- Job: joins the left and right legs of a spraying drone's landing gear at one end, stands out ahead of the body cover to take knocks, and carries two clips for the folded arms.
- Datum: middle of the aircraft, in the plane of the two legs, 425 mm above the ground.
- Legs: 35 mm aluminium tubes with axes at x = ±304 mm, leaning inward 11° toward the top. The guard is welded to them.
- Clips: each bears on the guard's forward side from x = 228 to 279 mm and needs straight 24 mm round tube there. Two 4.2 mm screws at x = 240 and 266 mm are driven level from behind.
- Cover: its front face is 242 mm ahead of the legs. Nothing may stand more than 450 mm ahead.
- Load: bumps, and a folded arm of about 7 kg on each clip during transport. The legs carry the landing.
- Outdoors, wet, with spray chemicals.
- 800 a year.

One bent tube does all three jobs, so I use 24 × 1.5 mm 6061 and weld only at its ends. The clips settle the diameter.

Four equal bends of about 75° lie in one plane, which keeps the bending simple. Their 60 mm radius is 2.5 diameters; that is tight for T6, so I take the softer T4 temper. The knees are at x = ±170 mm. Their bends end near x = ±216 mm, which leaves straight tube for the whole clip.

The nose reaches 302 mm along a plane that rises 10°. Its outer face stands about 67 mm ahead of the cover.

Both ends are notched to the 35 mm legs, along their lean. Each clip screw gets a 4.5 mm hole through both walls, opened to 8.5 mm in the rear wall, so the head passes inside and clamps on the front wall alone.

The 8.5 mm holes let in rain and spray, and the ends are the guard's lowest parts. Without a drain, about 6 mm of liquid would stay in each, below the holes' edges. So each end has a 5 mm drain hole through its underside at x = ±253 mm, midway between the screws and clear of the clip.

The model, in OpenSCAD:

```openscad
// Guard. Ties the left and right legs together and stands out ahead of the cover.
// Drawn flat, with the nose toward +y; in place it is turned 10 degrees about x, so that the nose rises.

$fn = 96;
eps = 0.01;

LEG_D = 35;
LEG_LEAN = 11;
SKID_X = 381;
FOOT_D = 62;
BRACE_D = 24;
BRACE_WALL = 1.5;
GUARD_Z = 425;
GUARD_KNEE = 170;
GUARD_NOSE = 88;
GUARD_REACH = 302;
GUARD_RISE = 10;
GUARD_R = 60;
CLIP_SCREW_XS = [240, 266];
TAN_LEAN = tan(LEG_LEAN);
SKID_Z = FOOT_D / 2;

// The right legs' axis at a height above the floor.
function leg_x(z) = SKID_X - (z - SKID_Z) * TAN_LEAN;

GUARD_HALF = leg_x(GUARD_Z) - 12;
GUARD_TURN = atan2(GUARD_REACH, GUARD_KNEE - GUARD_NOSE);    // the angle of each bend
BEND_SETBACK = GUARD_R * tan(GUARD_TURN / 2);                // from a corner to the ends of its bend

module both_sides() {
    for (side = [0, 1]) mirror([side, 0, 0]) children();
}

// A straight run between two points, with a little overlap into its neighbours.
module run(from, to, d) {
    way = to - from;
    translate([from[0], from[1], 0])
        rotate([0, 90, atan2(way[1], way[0])])
            translate([0, 0, -eps])
                cylinder(d = d, h = norm(way) + 2 * eps);
}

module bend(center, start, d) {
    translate([center[0], center[1], 0])
        rotate(start)
            rotate_extrude(angle = GUARD_TURN)
                translate([GUARD_R, 0]) circle(d = d);
}

module guard_rod(d) {
    knee = [GUARD_KNEE, 0];
    nose = [GUARD_NOSE, GUARD_REACH];
    setback = BEND_SETBACK * [cos(GUARD_TURN), -sin(GUARD_TURN)];

    run([-GUARD_NOSE + BEND_SETBACK, GUARD_REACH], [GUARD_NOSE - BEND_SETBACK, GUARD_REACH], d);
    both_sides() {
        bend(nose + [-BEND_SETBACK, -GUARD_R], 90 - GUARD_TURN, d);
        run(nose + setback, knee - setback, d);
        bend(knee + [BEND_SETBACK, GUARD_R], -90 - GUARD_TURN, d);
        run(knee + [BEND_SETBACK, 0], [GUARD_HALF, 0], d);
    }
}

module guard_holes() {
    for (x = CLIP_SCREW_XS)
        translate([x, -BRACE_D / 2 - eps, 0])
            rotate([-90, 0, 0]) {
                cylinder(d = 4.5, h = BRACE_D + 2 * eps);
                cylinder(d = 8.5, h = 4 + eps);    // the clip screws' heads pass the first wall
            }
}

// along the legs
module guard_copes() {
    translate([leg_x(GUARD_Z), 0, 0])
        rotate([0, -LEG_LEAN, 0])
            cylinder(d = LEG_D, h = 2 * BRACE_D, center = true);
}

// at each end's lowest line
module guard_drains() {
    translate([(CLIP_SCREW_XS[0] + CLIP_SCREW_XS[1]) / 2, 0, -BRACE_D / 2 - eps])
        cylinder(d = 5, h = 4 + eps);
}

difference() {
    guard_rod(BRACE_D);
    guard_rod(BRACE_D - 2 * BRACE_WALL);
    // level and upright when the guard is in place
    rotate([-GUARD_RISE, 0, 0])
        both_sides() {
            guard_holes();
            guard_copes();
            guard_drains();
        }
}
```
